This part covers the battery bay of a driverless truck, between the plastic hood and the mast. Heights run from the floor, widths from the middle plane, and depths rearward from the hood's rear edge, whose outline is flat at about 847 out to 345 and slopes to 820 at 380. Three posts with M6 threads end at 846, at 0 and 250 to each side, 20 deep. The rear bulkhead's top, also at 846, runs 238 to 263 deep and 330 to each side, with M6 threads at 250 and 251 deep. Two arch legs stand 307 to 337 out and reach 7 deep. The side doors' skins lie at 380 and end at 807.2; a lock cam behind each turns up to 818 and needs an edge to catch. An aerial with an M12 stud stands at 100 right, 118 deep. 300 a year.

The lid continues the hood's outline and also locks the doors. I laser-cut it from 2 mm DC01 and fold it twice on each side: a flat top at 848, a slope down to 820, and an upright lip to 810. The door's cam turns up behind this lip, which leaves 2.8 mm above the door's skin. It needs that room: the doors stand on the truck's welded frame, over 600 mm further down, and its heights can be 2 mm out, so a lip down to 808, with 0.8 mm, could strike a door before the lid is seated. I have asked the locks' designer to cut the cams 2 mm shorter, to turn up to 816: inside the lip's fold the sheet lies at about 819, where a cam of 818 would jam on a door that stands 2 mm high. They still have 6 mm to catch, and 4 mm on a door that stands 2 mm low.

At the front the lid starts 2 mm behind the hood, with two notches that give the arch legs 2 mm of room. At the rear a flat tongue, 330 mm to each side, runs on over the bulkhead's top and closes that joint.

Five holes for M6 screws meet the threads of posts and bulkhead. They all lie in the flat top, on supports of one height, so the screws don't distort the sheet. But the posts and the bulkhead stand at opposite ends of a welded frame, and their threads can be 2 mm out, where holes of 6.6 mm give only 0.3 mm each way. So only the three front holes are 6.6 mm. The two rear ones are 10 mm, which gives 2 mm each way, with washers of 18 mm under the screws' heads. A 12.5 mm hole takes the aerial.

CAD program (OpenSCAD, mm):

```openscad
// Battery lid. z is the height from the floor; the hood's rear edge lies at y = -38, so a depth in the brief is y + 38.

$fn = 96;

eps = 0.1;
SIDES = [-1, 1];
CLEAR_M6 = 6.6;  // ISO 273 medium
HALF = 380;
REAR_WALL = [200, 225];
SHOULDER = [345, 820];
ARCH_X = [307, 337];
ARCH_Y = [-81, -31];
SKIN_T = 2;
// the lip clears a door that stands 2 mm high
LID_Y = [-36, 199];
LID_LOW = 810;
LID_TOP = 848;
LID_TONGUE = 330;
LID_SCREWS = [[250, -18], [250, 213]];
AERIAL = [100, 80];

LID_POSTS = [for (k = [-1, 0, 1]) [k * LID_SCREWS[0][0], LID_SCREWS[0][1]]];

// The lid's outline, set in to the centres of its bends; it runs on below the lip.
module bend_centres() {
    low = LID_LOW - 10;
    offset(delta = -2 * SKIN_T)
        polygon([
            [HALF, low], [HALF, SHOULDER[1]], [SHOULDER[0], LID_TOP],
            [-SHOULDER[0], LID_TOP], [-HALF, SHOULDER[1]], [-HALF, low]
        ]);
}

// The section of the bent sheet, as far as half_width to each side; its inside radius is SKIN_T.
module strip(half_width) {
    intersection() {
        difference() {
            offset(r = 2 * SKIN_T) bend_centres();
            offset(r = SKIN_T) bend_centres();
        }
        translate([-half_width, LID_LOW])
            square([2 * half_width, LID_TOP - LID_LOW + 1]);
    }
}

// A section in x and z, drawn out from y[0] to y[1].
module along_y(y) {
    translate([0, y[1], 0])
        rotate([90, 0, 0])
            linear_extrude(y[1] - y[0])
                children();
}

module bores(d, points) {
    for (p = points)
        translate([p[0], p[1], LID_TOP - SKIN_T - eps])
            cylinder(d = d, h = SKIN_T + 2 * eps);
}

module battery_lid() {
    difference() {
        union() {
            along_y(LID_Y) strip(HALF + 1);
            along_y([LID_Y[0] + 50, REAR_WALL[1]]) strip(LID_TONGUE);
        }
        for (side = SIDES)
            translate([
                side * (ARCH_X[0] + ARCH_X[1]) / 2 - (ARCH_X[1] - ARCH_X[0] + 4) / 2,
                LID_Y[0] - eps,
                LID_TOP - SKIN_T - eps
            ])
                cube([
                    ARCH_X[1] - ARCH_X[0] + 4,
                    ARCH_Y[1] + 2 - LID_Y[0] + eps,
                    SKIN_T + 2 * eps
                ]);
        bores(CLEAR_M6, LID_POSTS);
        bores(10, [for (side = SIDES) [side * LID_SCREWS[1][0], LID_SCREWS[1][1]]]);  // for the welded frame's scatter, under washers of 18
        bores(12.5, [AERIAL]);
    }
}

battery_lid();
```
